- Function: gather nine polymer fibres, each 1 mm thick, into one polished end that faces a filtered lamp beam.
- Datum: the face of the carrying plate on the side from which the bundle is pushed in; mm.
- Plate: 8 thick, with a 6.0 hole. An M3 set screw bears on the part from the side, 4 deep in the hole.
- On the bundle's side, a motor's flat flank lies 4 from the hole's axis.
- Beyond the plate, a filter disc turns with its near face at 16. Light reaches the fibres through an opening of 5.5.
- The end should come close to the disc without touching it.
- The bundle is potted and polished before it is fitted. Dry, indoors; 1,500 a year.

Nine fibres pack best as eight round one. The ring needs a centre radius of 0.5 / sin 22.5° = 1.31, hence a bore of at least 3.61. I make it 3.7, well inside the 5.5 opening.

The body is 5.96, a sliding fit in the hole, and leaves a wall of 1.13 for the set screw to press on. Its length of 14.5 puts the polished end 1.5 from the turning disc.

A head, 7.5 across and 2 thick, stops on the plate and sets that gap without measuring. Its radius of 3.75 clears the motor by 0.25.

Everything is round and on one axis, so it is turned, drilled and parted from free-cutting brass bar. A 0.3 chamfer at the tip eases it into the hole.

The model, in build123d:

```python
"""Fibre ferrule. The nine fibres are potted in it and polished flush."""

from build123d import *

SLIP = 0.04
EDGE = 0.3
FERRULE_D, FERRULE_L, FERRULE_BORE, FERRULE_HEAD, FERRULE_HEAD_L = 6, 14.5, 3.7, 7.5, 2
CUT = Mode.SUBTRACT
UP = (Align.CENTER, Align.CENTER, Align.MIN)


def rounds(d, z0, z1, at=((0, 0),), mode=Mode.ADD):
    with Locations(*[(x, y, z0) for x, y in at]):
        Cylinder(d / 2, z1 - z0, align=UP, mode=mode)


def holes(d, z0, z1, at=((0, 0),)):
    rounds(d, z0, z1, at, CUT)


with BuildPart() as ferrule:
    rounds(FERRULE_D - SLIP, 0, FERRULE_L)
    chamfer(ferrule.edges().sort_by(Axis.Z)[-1], EDGE)
    rounds(FERRULE_HEAD, -FERRULE_HEAD_L, 0)
    holes(FERRULE_BORE, -FERRULE_HEAD_L, FERRULE_L)

result = ferrule.part
```
